The sheet covers of a floor-standing machine hang on a light cage, which is fixed to the machine's heavy posts. This part runs fore and aft between two cage uprights, once near the floor and once at mid-height; one design must serve both places.

1. The uprights' facing sides are 1,360 mm apart. Measure from the middle between them.
2. Outside, at mid-height, two cover panels meet along its middle line. Each is held by M5 screws 15 mm from that line, at −400, 0 and 400 mm. Near the floor one panel uses the lower row.
3. Inside, at mid-height, stand two posts with M6 threads on the middle line at ±453 and ±503 mm. The screws are driven from outside and must end up beneath the panels.
4. Panels weigh up to 18 kg each. Someone may lean on the middle with 400 N.
5. Nothing may stand proud of the outer face.

Yearly need: 1,200.

Two rows of screws, 30 mm apart, ask for a face clearly taller than that, so I use 60 x 40 x 5 mm box tube in S235 with the 60 mm side upright. It is sawn to 1,360 mm and welded between the uprights.

The 5 mm wall takes the M5 threads directly, with six turns, so the panels need no nuts inside a closed tube. All six are in the outer wall only.

For the posts, four 6.6 mm holes go through the inner wall. Opposite each, a 13 mm hole in the outer wall lets the 10 mm screw head and its key pass. The heads clamp the inner wall alone, so the tube is not squashed and the outer face stays flush.

A 400 N push at mid-span bends it about 0.5 mm and gives about 17 MPa beside the screw holes, even if the ends are taken as hinged.

Near the floor the post holes and the upper row of threads stay unused. That costs some drilling and saves a second part number.

The part in CadQuery (millimetres):

```python
"""Side rail."""

import cadquery as cq


def pm(half, centre=0):
    return (centre - half, centre + half)


def row(pitch, count, centre=0):
    return [centre + pitch * (k - (count - 1) / 2) for k in range(count)]


def grid(us, vs):
    return [(u, v) for u in us for v in vs]


RECESS = 530
SHEET = 2
CLEAR = {2: 2.4, 3: 3.4, 4: 4.5, 5: 5.5, 6: 6.6, 8: 9, 10: 11}
HEAVY = (150, 100, 6)
WIDE = (40, 60, 5)
FRAME_Y = RECESS - SHEET
LEG_Y = FRAME_Y - HEAVY[1] / 2
UPRIGHT_Y = 710
SIDE_RAIL_HALF = UPRIGHT_Y - WIDE[1] / 2
CAGE_SCREW_Y = pm(25)
LAP = 15  # a cover's screws stand this far from the middle of a seam
SIDE_SCREW_Y = row(400, 3)


def rods(centres, d, length):
    return cq.Workplane("YZ").pushPoints(centres).circle(d / 2).extrude(length)


def box_tube(section, length):
    w, h, wall = section
    bore = cq.Workplane("XY").box(w - 2 * wall, length, h - 2 * wall).edges("|Y").fillet(wall)
    return cq.Workplane("XY").box(w, length, h).edges("|Y").fillet(2 * wall).cut(bore)


def cage_screw_y():
    return [y + dy for y in pm(LEG_Y) for dy in CAGE_SCREW_Y]


result = (
    box_tube(WIDE, 2 * SIDE_RAIL_HALF)
    .cut(rods(grid(SIDE_SCREW_Y, pm(LAP)), 5, WIDE[0]))
    .cut(rods(grid(cage_screw_y(), [0]), CLEAR[6], -WIDE[0]))
    .cut(rods(grid(cage_screw_y(), [0]), 13, WIDE[0]))  # the screws' heads pass the outer wall
)
```
